- Job: the earthed outer case of a flat strip heater. It holds the ceramic core, carries the fins and is bolted down at both ends.
- Datum: the middle of the strip; y along it, x across.
- Inside: ceramic and mica, 35.8 mm wide and up to 6.2 mm high, from y = −114.4 to +105. Oxide powder fills the rest, between ceramic fibre plugs at y = ±114.4 to ±116.4, and must end up tightly packed.
- Top face: two 8.7 mm insulating bushes pass through at (−9, −107.9) and (9, −88.9).
- Outside: fins grip both broad faces from y = −73.5 to +107. Their slots are 38.5 mm wide, and their flanges suit a thickness of 8.2 mm.
- Ends: 6.35 mm bolts at y = ±141.2, heads 11.1 mm across flats, on flat seats below. The far bolt leaves 1.62 mm between head and seat; two disc springs under the seat draw its head down with 450 N, and give if the tab is a little thicker or thinner.
- Growth: 1.2 mm, taken at the far bolt.
- Up to 350 °C, in damp air.
- 10,000 a year.

The case has to be a container in the middle and a thin mounting tab at each end. A 304 tube with a 0.8 mm wall does both: it is sawn, drilled, and pressed to 38.1 × 8.2 mm once filled, which packs the powder.

The full section runs to y = ±116.4, past the ceramic, so the dies that shut the ends miss it. A 10 mm ramp then leads to a tab 26 mm long. Two walls and their seam make it 1.62 mm thick, which suits the far bolt. The tab is flush with the underside, so it lies flat on its seat.

Pressing does not shorten the tube's girth. The spare metal stands as hollow beads at the edges, leaving a flat about 27 mm wide for the bolt head. The beads are open at their ends, so the fibre plugs keep the powder in.

The beads are 5.9 mm high, which makes the tab about 90 mm round, against the tube's 89.9 mm. Beads 5.2 mm high would make it only 87.5 mm, and the last 2.4 mm of metal might buckle the flat.

Slots of 12.7 × 7.9 mm, centred at y = ±139.7, leave 4.7 mm for growth against the 1.2 mm needed. The 9 mm holes clear the bushes by 0.15 mm a side and pierce only the top wall.

The model, in CadQuery:

```python
"""Sheath."""

import math

import cadquery as cq

STRIP_L, STRIP_W, CORNER_R, WALL = 304.8, 38.1, 1.6, 0.8
STRIP_H = 8.2
TAB_L, RAMP_L, BEAD_H, BEAD_LEAN, BLEND_W = 26, 10, 5.9, 80, 4  # beads this high keep the tube's girth in the tab
TAB_T = 2 * WALL + 0.02  # two walls and the seam between them
FULL_Y = STRIP_L / 2 - TAB_L - RAMP_L  # the tube keeps its full section this far from the middle
SEAM_W, SEAM_DEPTH = 0.4, 0.1
SLOT_L, SLOT_W, SLOT_Y = 12.7, 7.9, STRIP_L / 2 - 12.7
STUD_X, STUD_Y, STUD_STEP = 9, 44.5 - STRIP_L / 2, 19
STUDS = [(-STUD_X, STUD_Y), (STUD_X, STUD_Y + STUD_STEP)]
STUD_HOLE = 9


def sheath_section(y, pressed, inset):
    """From the full tube (pressed = 0) to the shut tab (1); inset = WALL gives the bore."""
    r, low = CORNER_R - inset, inset - STRIP_H / 2
    x, z = STRIP_W / 2 - CORNER_R, STRIP_H / 2 - CORNER_R
    crown = z - pressed * (STRIP_H - BEAD_H)
    floor = -low - pressed * (STRIP_H - TAB_T)
    blend = x - BLEND_W * (2 - pressed)
    lean = math.radians(90 + BEAD_LEAN * pressed**2)
    bead_x, bead_z = x + r * math.cos(lean), crown + r * math.sin(lean)
    mid_x, mid_z = x + r * math.cos(lean / 2), crown + r * math.sin(lean / 2)
    tx, tz = -math.sin(lean), math.cos(lean)
    d = r * math.sqrt(0.5)

    section = (
        cq.Workplane("XZ", origin=(0, -y, 0))
        .moveTo(-x, low)
        .lineTo(x, low)
        .threePointArc((x + d, -z - d), (x + r, -z))
        .lineTo(x + r, crown)
        .threePointArc((mid_x, mid_z), (bead_x, bead_z))
        .spline([(blend, floor)], tangents=[(tx, tz), (-1, 0)], includeCurrent=True)
    )
    if not inset:
        section = (
            section.lineTo(SEAM_W / 2, floor)
            .lineTo(0, floor - SEAM_DEPTH)
            .lineTo(-SEAM_W / 2, floor)
        )
    return (
        section.lineTo(-blend, floor)
        .spline([(-bead_x, bead_z)], tangents=[(-1, 0), (tx, -tz)], includeCurrent=True)
        .threePointArc((-mid_x, mid_z), (-x - r, crown))
        .lineTo(-x - r, -z)
        .threePointArc((-x - d, -z - d), (-x, low))
        .close()
    )


def ramp_sections(inset):
    return [sheath_section(FULL_Y + RAMP_L * s, s * (1 + 3 * s) / 4, inset) for s in (0, 0.25, 0.5, 0.75, 1)]


def half_sheath(inset):
    """Tube, ramp and tab on the -Y side."""
    ramp = ramp_sections(inset)
    loft = cq.Solid.makeLoft([section.val() for section in ramp])
    return ramp[0].extrude(-FULL_Y), cq.Workplane(obj=loft), ramp[-1].extrude(TAB_L)


def stud_holes():
    """Through the upper wall only."""
    return cq.Workplane("XY").pushPoints(STUDS).circle(STUD_HOLE / 2).extrude(STRIP_H)


tube, ramp, tab = half_sheath(0)
sheath = tube.union(ramp).union(tab)
for bore in half_sheath(WALL):
    sheath = sheath.cut(bore)
sheath = sheath.mirror("XZ", union=True)

slots = (
    cq.Workplane("XY")
    .pushPoints([(0, -SLOT_Y), (0, SLOT_Y)])
    .slot2D(SLOT_L, SLOT_W, 90)
    .extrude(STRIP_H, both=True)
)

result = sheath.cut(slots).cut(stud_holes())
```
